- Frames the two push keys on top of a robot vacuum, and hides the rough gap round them.
- Datum: top face of the show plate, with y along the row of keys.
- Keys: 10 mm across, at y = 86 and 104; their tops stand 0.9 mm above the plate, and they move down 0.5 mm or more.
- Plate: an 11.4 mm hole round each key, and a round-ended recess 19.2 mm wide, 41.2 mm long and 1.1 mm deep about both.
- Fixing: welded to the floor of that recess; the plate is ABS too.
- Touched daily by fingers; it carries no other load.
- 60,000 a year, in the plate's colour.

The holes in the plate leave 0.7 mm round each key, which looks loose and lets crumbs in. This small white ABS frame narrows the gap to 0.25 mm with holes of 10.5 mm, still enough for the keys to move freely.

It is 19 × 41 mm, with 0.1 mm of play all round in its recess, and 1.6 mm thick. So it stands 0.5 mm above the plate and 0.4 below the keys: a finger sliding across the plate feels the frame first, and can still press a key. A 0.4 mm chamfer breaks the raised outer edge.

With one thickness and straight holes, it comes from a two-plate mould with a flat parting.

The model, in build123d:

```python
"""Button surround. z runs up from the floor under the robot, so the plate's top face lies at z = 78.2; x and y start at the robot's middle."""

import math
from functools import cache
from build123d import *

DRAFT = 0.6  # degrees, where prism is given no other; this part's walls are straight
PLATE_TOP = 78.2
BUTTONS, BUTTON_D, SURROUND_R = ((0, 86), (0, 104)), 10, 9.5


def polar(r, angle, about=(0, 0)):
    return about[0] + r * math.cos(math.radians(angle)), about[1] + r * math.sin(math.radians(angle))


def tan(angle):
    return math.tan(math.radians(angle))


def belt(*circles):
    """The line drawn tight round circles (x, y, r), anticlockwise."""
    def outline(grow=0):
        ways = [math.degrees(math.atan2(b[1] - a[1], b[0] - a[0]) - math.acos((a[2] - b[2]) / math.dist(a[:2], b[:2]))) for a, b in zip(circles, circles[1:] + circles[:1])]
        edges = []
        for k, (a, b) in enumerate(zip(circles, circles[1:] + circles[:1])):
            sweep = (ways[k] - ways[k - 1]) % 360
            edges.append(Edge.make_three_point_arc(*(polar(a[2] + grow, ways[k] - sweep * f, a) for f in (1, 0.5, 0))))
            edges.append(Edge.make_line(polar(a[2] + grow, ways[k], a), polar(b[2] + grow, ways[k], b)))
        return Wire(edges)
    return outline


def prism(outline, z0, z1, grow=0, draft=DRAFT):
    """The outline extruded from z0 to z1; it narrows on the way by the draft."""
    first = Pos(0, 0, z0) * outline(grow)
    if not draft:
        return Solid.extrude(Face(first), (0, 0, z1 - z0))
    return Solid.make_loft([first, Pos(0, 0, z1) * outline(grow - abs(z1 - z0) * tan(draft))], ruled=True)


def plate(outline, z0, z1, grow=0):
    return prism(outline, z0, z1, grow, 0)


def rod(at, d, z0, z1):
    return Solid.make_cylinder(d / 2, abs(z1 - z0), Plane((*at, min(z0, z1))))


def join(*shapes):
    add(list(shapes))


def cut(*shapes):
    add(list(shapes), mode=Mode.SUBTRACT)


surround_plan = belt((0, BUTTONS[0][1] - 2, SURROUND_R), (0, BUTTONS[1][1] + 2, SURROUND_R))


@cache
def make_button_surround():
    with BuildPart() as surround:
        join(plate(surround_plan, PLATE_TOP - 1.1, PLATE_TOP + 0.5))
        chamfer(surround.edges().group_by(Axis.Z)[-1], 0.4)
        cut(*(rod(at, BUTTON_D + 0.5, 70, 80) for at in BUTTONS))
    return surround.part


result = make_button_surround()
```
